A muffler's inlet pipe has to be clamped to a small engine's exhaust port so that it seals and can be taken off. The piece that does this stays on the pipe. Datum: the port's centre, on its face.
- Port: 22 mm bore, with two M8 studs 25 mm above and below the centre, 17 mm long.
- Gasket: graphite, 1.5 mm thick when tight.
- Nuts: M8 flange nuts, 18 mm across and 8 mm high, which need their full thread.
- Pipe: steel, 25 mm outside, square to the face, joined gas-tight to the piece.
- Exhaust at about 500 °C, with shaking from the engine.
- One to each engine, 20,000 engines a year.

The studs leave 17 - 1.5 - 8 = 7.5 mm for the plate. I use 5 mm S235: it welds to the pipe, leaves 2.5 mm of stud to spare, and is stiff enough to carry the pull of two nuts 50 mm apart to the gasket between them.

The outline is a rounded rhombus, about 75 mm high and 40 mm wide. Its tips are rounded to 13 mm, nearly centred on the studs, which leaves at least 8 mm round each 9 mm hole. Beside the 25.2 mm pipe hole 7.5 mm remain.

The nuts' flanges stop 3.5 mm short of the pipe, so the weld there must stay small.

The plate is flat, so one stroke of a compound die cuts the outline and all three holes in true position to each other. It is tumbled to take off the burr and welded to the pipe bare, since paint would make the weld porous. Only then is it heat painted, with the gasket face masked.

CAD program (CadQuery, mm):

```python
"""Exhaust flange.

Origin: on the port's centre line, in the plate's gasket face, 1.5 mm out from the port's face.
Z points away from the engine, Y up.
"""

import cadquery as cq

CLEAR = {4: 4.5, 5: 5.5, 6: 6.6, 8: 9}  # holes for bolts
PIPE_D = 25
FLANGE_T = 5
FLANGE_STUD = 25

STUDS = [(0, -FLANGE_STUD), (0, FLANGE_STUD)]

t = FLANGE_T
bore = PIPE_D + 0.2

plate = (
    cq.Workplane("XY")
    .polyline([(21, 0), (0, 70), (-21, 0), (0, -70)])
    .close()
    .extrude(t)
    .edges("|Z")
    .edges(">Y or <Y")
    .fillet(13)
    .edges("|Z")
    .edges(">X or <X")
    .fillet(20)
    .faces(">Z")
    .workplane(origin=(0, 0, 0))
    .hole(bore)
    .pushPoints(STUDS)
    .hole(CLEAR[8])
)

result = plate
```
